A short shaft is needed to take a belt's drive through a wall into a robot's wrist gear. Measure from the wrist's centre outward along the shaft.

| Neighbour | From–to, mm | Bore |
|---|---|---|
| Gear's input hub, keyed 3 mm | 22–36 | 10 |
| Ball bearing | 42–48 | 12 |
| Lip seal | 50–57 | 15 |
| Ball bearing | 58–64 | 12 |
| Belt pulley, keyed 3 mm | 73–87 | 10 |

Both hubs slide on by hand and must stay put endways; their bores are chamfered 0.5 at each end. The bearings' inner rings turn with the shaft. Oil is on the gear's side; the belt's side must stay dry. Nothing may reach below 18 or beyond 89.5.

It transmits at most 2.8 Nm, reversing, at up to 2,780 rpm. 300 a year, one in each robot.

The diameters rise to the middle and fall again, so every part slides on from its own end: 9.99, 12.01, 15, 12.01 and 9.99 mm. The 12.01 journals press lightly into the bearings; the 9.99 ends let the hubs go on by hand.

The Ø15 collar from 48 to 58 does two jobs. It spaces the bearings and is the seal's track. The seal goes on from the belt's end, lip first, and the collar's 0.5 × 45° edge at 58 could cut or fold the lip: a thin tapered sleeve, slipped over the journal until it covers that edge, leads it onto the collar, and comes off before the outer bearing goes on. Steps at 36 and 73 stop the hubs, and circlips at 22 and 87 hold them. These two steps are chamfered only 0.2: the 0.5 of the other edges would end the flat face at Ø11.01, and the hubs' faces only begin at Ø11. With 0.2 it reaches Ø11.61, which leaves 0.3 mm of face all round. The ends stand only 2.2 mm past the hubs, for 69.4 mm overall.

Under each hub lies a 10 mm keyseat, 1.8 deep. Even counting only the 8.2 mm left beneath it, torsion is 16 × 2,800 / (π × 8.2³) = 26 MPa.

Strength would allow a plainer steel, but the seal's track must be hard. 42CrMo4 can be induction hardened there. The shaft is turned, keyseated, hardened on the track and ground on its seats.

The part in build123d (millimetres):

```python
"""A5 input shaft."""

import math
from collections import namedtuple
from build123d import *

Turned = namedtuple("Turned", "outside inside grooves inner_grooves", defaults=((), (), ()))
StrainWave = namedtuple("StrainWave", "outer spigot boss bore length flange_top flange_seat case_screws output_screws output_m")


def polar(radius, angle, centre=(0, 0)):
    return centre[0] + radius * math.cos(math.radians(angle)), centre[1] + radius * math.sin(math.radians(angle))


def ring(pitch_circle, count, first=0, centre=(0, 0)):
    return tuple(polar(pitch_circle / 2, first + 360 * k / count, centre) for k in range(count))


def both(value):
    return -value, value


def facing(way, x=0, y=0, z=0):
    """The plane through a point that looks along "+X", "-Z" and so on."""
    normal = [(axis == way[1]) * (1 if way[0] == "+" else -1) for axis in "XYZ"]
    return Plane((x, y, z), x_dir=(0, 1, 0) if way[1] == "X" else (1, 0, 0), z_dir=normal)


EDGE_BREAK = 0.5
SHOULDER_BREAK = 0.2  # on the journals' ends, which stop the hubs; their bores are chamfered 0.5
PUSH_FIT = 0.02
RING_FIT = 0.01
BEARINGS = {"6701": (12, 18, 4), "6705": (25, 32, 4), "6801": (12, 21, 5), "6804": (20, 32, 7), "6805": (25, 37, 7), "6900": (10, 22, 6), "6901": (12, 24, 6), "6908": (40, 62, 12),
            "6008": (40, 68, 15), "6201": (12, 32, 10)}
CIRCLIPS = {24: (25.2, 1.2), 32: (33.7, 1.2), 68: (71, 2.5), 10: (9.6, 1), 20: (19, 1.2), 12: (11.4, 1), 25: (24.2, 1.2), 40: (39, 1.5)}
GROOVE_PLAY = 0.1
KEY, KEY_LENGTH, KEYSEAT_DEPTH = 3, 10, 1.8  # DIN 6885 A
CROSS_SEAL = (15, 24, 7)


def clip_groove(size, z, side=1):
    """The groove of a circlip that lies against a face at z, above it (side 1) or below."""
    d, thickness = CIRCLIPS[size]
    return d, *sorted((z, z + side * (thickness + GROOVE_PLAY)))


WRIST_GEAR = StrainWave(110, 88, 84, 34, 38, 8, 24, ring(100, 12, 15), ring(70, 8, 22.5), 5)
PULLEY_FACE = 12
PULLEY_FLANGE = 2
PULLEY_HALF = (PULLEY_FACE + PULLEY_FLANGE) / 2
BEVEL_BORE = 10
A5_OUTPUT = -60
WAVE_HUB = 14
A5_WAVE_AT = -A5_OUTPUT - WRIST_GEAR.length
GEAR_KEY_AT = 28
PULLEY_KEY_AT = 80
WRIST_PULLEY_AT, WRIST_PULLEY_END = (PULLEY_KEY_AT + z for z in both(PULLEY_HALF))
CROSS_BEARINGS = (42, 58)
HUB_SEAT, JOURNAL, SHAFT_TIP = BEVEL_BORE - PUSH_FIT / 2, 12 + RING_FIT, 2.2
CROSS_COLLAR = (CROSS_SEAL[0], CROSS_BEARINGS[0] + BEARINGS["6901"][2], CROSS_BEARINGS[1])
PULLEY_END = (CROSS_COLLAR, (JOURNAL, CROSS_BEARINGS[1], WRIST_PULLEY_AT), (HUB_SEAT, WRIST_PULLEY_AT, WRIST_PULLEY_END + SHAFT_TIP))
STUB_SHAFT = Turned(((HUB_SEAT, A5_WAVE_AT - SHAFT_TIP, A5_WAVE_AT + WAVE_HUB), (JOURNAL, A5_WAVE_AT + WAVE_HUB, CROSS_COLLAR[1]), *PULLEY_END),
                    grooves=(clip_groove(BEVEL_BORE, A5_WAVE_AT, -1), clip_groove(BEVEL_BORE, WRIST_PULLEY_END)))


def revolved(points, plane=Plane.XY, mode=Mode.ADD):
    """Revolves the corners (diameter, z) or (diameter, z, blend radius) about the plane's normal."""
    with BuildSketch(Plane(plane.origin, x_dir=plane.x_dir, z_dir=-plane.y_dir)) as half:
        with BuildLine():
            Polyline(*[(p[0] / 2, p[1]) for p in points], close=True)
        make_face()
        for d, z, blend in (p for p in points if len(p) == 3 and p[2]):
            fillet(half.vertices().sort_by_distance((d / 2, z, 0))[0], blend)
    revolve(half.sketch, Axis(plane.origin, plane.z_dir), mode=mode)


def solid_of(points, plane=Plane.XY, mode=Mode.ADD):
    revolved([(0, points[0][1]), *points, (0, points[-1][1])], plane, mode)


def disc(d, z0, z1, plane=Plane.XY, mode=Mode.ADD, bore=0):
    revolved([(bore, z0), (d, z0), (d, z1), (bore, z1)], plane, mode)


def contour(steps, side=1):
    """The corners (diameter, z) of turned steps, each outer edge broken; side is -1 in a bore."""
    points = []
    for k, (d, z0, z1) in enumerate(steps):
        edge = SHOULDER_BREAK if d == JOURNAL else EDGE_BREAK
        drops = [side * (d - steps[n][0]) / 2 if 0 <= n < len(steps) else edge for n in (k - 1, k + 1)]
        first, last = (min(max(drop, 0), edge) for drop in drops)
        points += [(d - 2 * side * first, z0), (d, z0 + edge * (first > 0)), (d, z1 - edge * (last > 0)), (d - 2 * side * last, z1)]
    return list(dict.fromkeys(points))


def turned(shape, outside=None):
    outside = outside or contour(shape.outside)
    if shape.inside:
        revolved(outside + contour(shape.inside, -1)[::-1])
    else:
        solid_of(outside)
    for d, z0, z1 in shape.grooves:
        disc(2 * d, z0, z1, mode=Mode.SUBTRACT, bore=d)
    for groove in shape.inner_grooves:
        disc(*groove, mode=Mode.SUBTRACT)


def keyseats(*places, shaft=BEVEL_BORE):
    """Seats for the 3 mm key, on the +x side of a shaft."""
    for z in places:
        with BuildSketch(facing("+X", shaft / 2 - KEYSEAT_DEPTH, 0, z)) as seat:
            SlotOverall(KEY_LENGTH, KEY, rotation=90)
        extrude(seat.sketch, KEY, mode=Mode.SUBTRACT)


with BuildPart() as shaft:
    turned(STUB_SHAFT)
    keyseats(GEAR_KEY_AT, PULLEY_KEY_AT)

result = shaft.part
```
